Trim for the near half of a robot's base. It hides the edge of the deck and frames the controls.

- Datum: middle of the deck's top face; x to the right, y to the far end, z up.
- Deck: 447 × 647, corners of 38.5 radius, 10 thick. M4 threads in its edge at z -5: on both sides at y -60 and -240, and at x 0 on the end.
- A matching trim covers the far half from y 0.
- A lit band behind must stay visible from z -38 down.
- Controls pass through the end: a stop button 29 across at x -72 and a knob 33 across at x 72, both at z -42; a socket 68 wide whose top is at z -37.
- A 16 mm push button with a 20 flange is to be held at x -147, z -25.
- Load: knocks and the push on that button.
- Ammonia, dust, rinsing.
- 150 a year.

A strip of 304, 1.5 thick and 38 high, wraps the deck's edge. It stops where the lit band begins. Stainless needs no paint that knocks could chip.

The blank is laser-cut flat with all its holes, then both corners are rolled to 40 outside, which follows the deck's 38.5. The ends stop 0.25 short of the middle, so two halves leave a 0.5 seam.

The controls need finger room. A notch 19 high, 240 wide at the foot and 198 at the top, leaves 6.5 above the knob. Its upper corners have a 12 radius. The strip is still 19 high above the notch, enough for the middle screw.

Five 4.5 holes match the deck's M4 threads. A 16.2 hole holds the push button, with 4.9 of metal below it.

The model, in CadQuery:

```python
"""Near rim. Here z is measured from the floor, so the deck's top face lies at z 245."""

import cadquery as cq

CLEAR = {2: 2.4, 3: 3.4, 4: 4.5, 5: 5.5, 6: 6.6, 8: 9}
BASE_W, CORNER_R, SHELL_T = 450, 40, 1.5
BASE_L = 650
RIM_Z = 207
DECK_Z = 245
NOTCH_Z, NOTCH_TOP, NOTCH_FOOT = 226, 99, 120
SEAM = 0.25  # half the gap between the near and far trims
RIM_SCREW_Y = (60, 240)
POWER_AT = (-147, 220)
DECK_T = 10


def hoop(width, reach, radius, t, z, height):
    """The near half of a band with round corners."""
    plan = cq.Workplane("XY", origin=(0, 0, z))
    outer = plan.rect(width, 2 * reach).extrude(height).edges("|Z").fillet(radius)
    inner = plan.rect(width - 2 * t, 2 * (reach - t)).extrude(height).edges("|Z").fillet(radius - t)
    far = plan.center(0, reach - SEAM).rect(2 * width, 2 * reach).extrude(height)
    return outer.cut(inner).cut(far)


SCREW_Z = DECK_Z - DECK_T / 2

side_holes = (
    cq.Workplane("YZ")
    .pushPoints([(-y, SCREW_Z) for y in RIM_SCREW_Y])
    .circle(CLEAR[4] / 2)
    .extrude(BASE_W / 2, both=True)
)

front = cq.Workplane("XZ", origin=(0, -BASE_L / 2, 0))
front_hole = front.center(0, SCREW_Z).circle(CLEAR[4] / 2).extrude(-SHELL_T)
power_hole = front.center(*POWER_AT).circle(8.1).extrude(-SHELL_T)

notch_plan = (
    cq.Sketch()
    .polygon([
        (-NOTCH_FOOT, RIM_Z),
        (NOTCH_FOOT, RIM_Z),
        (NOTCH_TOP, NOTCH_Z),
        (-NOTCH_TOP, NOTCH_Z),
        (-NOTCH_FOOT, RIM_Z),
    ])
    .vertices(">Y")
    .fillet(12)
    .reset()
)
notch = front.placeSketch(notch_plan).extrude(-SHELL_T)

result = (
    hoop(BASE_W, BASE_L / 2, CORNER_R, SHELL_T, RIM_Z, DECK_Z - RIM_Z)
    .cut(side_holes)
    .cut(front_hole)
    .cut(notch)
    .cut(power_hole)
)
```
